- Joins a shower valve's downward branch to the hose and houses the second check valve. Depths count from the branch's shoulder.
- Branch: M20 × 1 male, full from 2, ending at 8, bore 15. The shoulder is about Ø22.5 outside.
- Flat seal Ø20 × Ø13 × 2 on the branch's end, to be squeezed by about 25 %.
- Check cartridge for a 15 mm bore, 11.5 long. It must stay in when the hose is off, and tools may not touch it.
- Hose nut G1/2, its top at 12.5, with a washer Ø18.5 × Ø11 × 2.
- A cover surrounds the branch. The adapter goes in from below through its 25.4 mm port, where no spanner reaches the sides.
- It must hold when the nut is undone by hand.
- 16 bar proof, 70 °C, 335 N downwards.
- 12,000 a year.

Threads at both ends and a close bore make this a turned part, in brass CW617N bar, nickel plated. The 23.5 mm barrel passes the port.

Its rim stops on the shoulder, which locks the thread and fixes the seal: the seat lies 9.5 mm deep, 1.5 mm beyond the branch, so 2 mm of rubber is squeezed by 25 %. A torque of 20 N m keeps it there against a hand on the nut.

That torque comes from below, through a broached hexagon for a 12 mm key, 5 mm deep, with 0.5 mm of chip room behind. A 1 mm ledge with a 10 mm bore stops the key and carries the cartridge, which drops in from above and is kept in by the flat seal.

The G1/2 thread starts at 14.5 mm, below a relief, and the part ends at 28 mm. The wall at the relief is 1.65 mm: 1.6 × 15/(2 × 1.65) = 7 MPa at proof pressure.

CAD program (CadQuery, mm):

```python
"""Adapter."""

import math

import cadquery as cq

G_D = 20.955
LEAD = 0.5
EASE = 0.3
G_CHAMFER = 1.2
POCKET_LEAD = 1
CHECK_BORE = 15
POCKET_L = 12
BRANCH_D = 20
BRANCH_FROM = 16
BRANCH_END = 24
FINE_RELIEF = 2
SEAL_T = 2
SEAL_SQUEEZE = 0.25
ADAPTER_D, ADAPTER_TOP, ADAPTER_BARREL, ADAPTER_NECK, G_RELIEF, SOCKET_RELIEF = 23.5, BRANCH_FROM, 11.5, 18.3, 3, 20.4
LEDGE_BORE, LEDGE_T = 10, 1  # the ledge carries the second check valve and stops the key
KEY_AF, KEY_L, KEY_PILOT, KEY_PILOT_L, KEY_MOUTH = 12.1, 5, 12.2, 5.5, 14.2  # socket for a 12 mm hexagon key to ISO 2936
SOCKET_L = BRANCH_END + SEAL_T * (1 - SEAL_SQUEEZE) - ADAPTER_TOP
ADAPTER_L = SOCKET_L + POCKET_L + LEDGE_T + KEY_PILOT_L

r, thread, neck, pocket = ADAPTER_D / 2, G_D / 2, ADAPTER_NECK / 2, CHECK_BORE / 2
socket, relief, ledge = BRANCH_D / 2, SOCKET_RELIEF / 2, -SOCKET_L - POCKET_L
pilot, mouth, bore = KEY_PILOT / 2, KEY_MOUTH / 2, LEDGE_BORE / 2

key = (
    cq.Workplane("XY", origin=(0, 0, -ADAPTER_L))
    .polygon(6, KEY_AF / math.cos(math.pi / 6))
    .extrude(KEY_L)
)
adapter = (
    cq.Workplane("XZ")
    .polyline([
        (socket, 0), (r - LEAD, 0), (r, -LEAD), (r, -ADAPTER_BARREL), (neck, -ADAPTER_BARREL), (neck, -ADAPTER_BARREL - G_RELIEF),
        (thread, -ADAPTER_BARREL - G_RELIEF), (thread, G_CHAMFER - ADAPTER_L), (thread - G_CHAMFER, -ADAPTER_L), (mouth, -ADAPTER_L),
        (pilot, LEAD - ADAPTER_L), (pilot, ledge - LEDGE_T), (bore, ledge - LEDGE_T), (bore, ledge), (pocket, ledge),
        (pocket, -SOCKET_L - POCKET_LEAD), (pocket + EASE, -SOCKET_L), (relief, -SOCKET_L),
        (relief, FINE_RELIEF - SOCKET_L), (socket, FINE_RELIEF - SOCKET_L),
    ])
    .close()
    .revolve(360, (0, 0, 0), (0, 1, 0))
    .cut(key)
)

result = adapter
```
